Under a cleaning robot, an infrared emitter and a receiver look down at the floor, each through its own dust-tight window, and no light may pass from one to the other inside. Measured from the sensor's centre and the housing's lower face, each window fills a half-oval opening 5 mm wide, from 1 to 9.8 mm off centre, which widens slightly upward to the housing's top at 9.5 mm; the circuit board lies at 10.7 mm, its light part sits 5 mm off centre, and a 2.2 mm screw passes down 15 mm off centre into the housing. An opaque wall, 2 mm wide in the housing and 1.7 mm above it, fills the middle up to the board. The yearly need is 600,000.

Two windows per sensor, with the opaque wall between them, keep stray light out; a single pane would carry it across. One shape serves both sides when turned by 180 degrees, so one mould makes all 600,000.

I mould it in dark polycarbonate that passes infrared. It is a cup that drops in from above, with 0.1 mm of play round its foot. The pane is 1.2 mm thick and stands 0.4 mm proud of the housing, so dust has no recess to settle in. The hollow above it, 2.7 mm wide and about 6 mm long, keeps the walls at 1 to 1.6 mm and leaves the light a clear way.

A flange 1.2 mm thick exactly fills the space under the board. Its 2.4 mm hole lets the board's screw clamp the window too, so it needs no glue or screw of its own.

The part in build123d (millimetres):

```python
"""Drop window. An infrared-clear cup; the emitter and the receiver have one each."""

import math
from build123d import *

DRAFT = 0.6
SMALL_CLEAR = 2.4
DROP_Z = 16.5
DROP_TOP = 26
DROP_SCREW = 15
DROP_GLASS = (19.6, 5)
DROP_BARRIER = 2
DROP_FLANGE = 1.2


def bearing(a, b):
    return math.degrees(math.atan2(b[1] - a[1], b[0] - a[0]))


def rect(x0, x1, y0, y1, r=0):
    with BuildSketch() as sketch:
        with Locations(((x0 + x1) / 2, (y0 + y1) / 2)):
            RectangleRounded(abs(x1 - x0), abs(y1 - y0), r) if r else Rectangle(abs(x1 - x0), abs(y1 - y0))
    return sketch.sketch


def discs(points, d):
    with BuildSketch() as sketch:
        with Locations(*points):
            Circle(d / 2)
    return sketch.sketch


def slot(a, b, d):
    with BuildSketch() as sketch:
        with Locations(Pos((a[0] + b[0]) / 2, (a[1] + b[1]) / 2) * Rot(0, 0, bearing(a, b))):
            SlotCenterToCenter(math.dist(a, b), d)
    return sketch.sketch


def oblong(size):
    return slot(((size[1] - size[0]) / 2, 0), ((size[0] - size[1]) / 2, 0), size[1])


def drafted(sketch, z0, z1, draft=DRAFT):
    """Solids that have the sketch's size at z0 and narrow toward z1; a negative draft widens them."""
    solids = [Solid.extrude(Pos(0, 0, z0) * face, (0, 0, z1 - z0)) for face in sketch.faces()]
    if draft:
        neutral = Plane((0, 0, z0), z_dir=(0, 0, z1 - z0))
        solids = [s.draft([f for f in s.faces() if abs(f.normal_at().Z) < 0.5], neutral, draft) for s in solids]
    return solids


def pad(sketch, z0, z1, draft=DRAFT, on=Plane.XY):
    add([on * s for s in drafted(sketch, z0, z1, draft)])


def pocket(sketch, z0, z1, draft=DRAFT, on=Plane.XY):
    add([on * s for s in drafted(sketch, z0, z1, draft)], mode=Mode.SUBTRACT)


def holes(points, d, z0, z1, on=Plane.XY):
    pocket(discs(points, d), z0, z1, 0, on)


def drop_pane(grow=0):
    """The half of a drop sensor's glass on one side of the barrier."""
    return oblong([size + 2 * grow for size in DROP_GLASS]) & rect(DROP_BARRIER / 2 - grow, DROP_SCREW, -5, 5)


pane, flange, inner = -0.4, DROP_TOP - DROP_Z, DROP_BARRIER / 2
with BuildPart() as window:
    pad(drop_pane(-0.1), pane, flange, -DRAFT)
    pad(oblong((2 * DROP_SCREW + 5, 8)) & rect(inner - 0.05, 20, -5, 5), flange, flange + DROP_FLANGE, 0)
    pocket(rect(inner + 1.15, DROP_GLASS[0] / 2 - 1.7, -1.35, 1.35, 1), pane + 1.2, flange + DROP_FLANGE, -DRAFT)
    holes([(DROP_SCREW, 0)], SMALL_CLEAR, flange, flange + DROP_FLANGE)

result = window.part
```
